Up to 3.3 m of slack hoist chain, with links 20 mm wide, has to find its way into a bucket that hangs to one side. The chain comes straight down out of a cross-shaped opening, 22 mm over its arms, in the level underside of a steel block. Measured from the middle of that opening, the bucket's rim lies 270 mm lower, and its centre 165 mm to the side and 23 mm off that line. The bucket is 114 mm square inside. Design the part that leads the chain across; it can hang from the block. The chain must slide by its own weight, outdoors, with rust and dust about. We make 12 machines a year, with one of these each.

Loose chain needs a closed, steep channel. A piece of round steel tube, 35 mm outside with 2 mm walls, is ready stock. Its 31 mm bore passes the 20 mm links with room to tumble, and covers the 22 mm opening.

The tube leans 29° from upright, so the chain still slides on a slope of 61°. Its axis is 290 mm long, which carries the chain 141 mm sideways and 254 mm down. The lower end then stands just above the bucket's rim and well within its walls, so the bucket can be taken off without touching the chute.

The upper end is sawn at the same 29°, so it lies flat against the block and can be welded all round. The lower end is a square cut. Two saw cuts make the part, in S235 to weld to the block.

The part in build123d (millimetres):

```python
"""Chain chute. The origin is the middle of the block's opening; z is the tube's axis and runs down toward the bucket, so the slanted end lies on the block."""

import math
from build123d import *

CHUTE, CHUTE_WALL, CHUTE_LONG, CHUTE_LEAN = 35, 2, 290, 29
Z = Vector(0, 0, 1)
UP = (Align.CENTER, Align.CENTER, Align.MIN)


def at(origin, z=Z, x=None):
    return Location(Plane(origin, x_dir=x, z_dir=z))


def barrel(origin, way, d, length, mode=Mode.ADD):
    with Locations(at(origin, way)):
        Cylinder(d / 2, length, align=UP, mode=mode)


def disc(d, z0, z1, mode=Mode.ADD):
    barrel((0, 0, z0), Z, d, z1 - z0, mode)


with BuildPart() as part:
    disc(CHUTE, -CHUTE, CHUTE_LONG)
    disc(CHUTE - 2 * CHUTE_WALL, -CHUTE, CHUTE_LONG, Mode.SUBTRACT)
    split(bisect_by=Plane((0, 0, 0), z_dir=(-math.sin(math.radians(CHUTE_LEAN)), 0, math.cos(math.radians(CHUTE_LEAN)))))

result = part.part
```
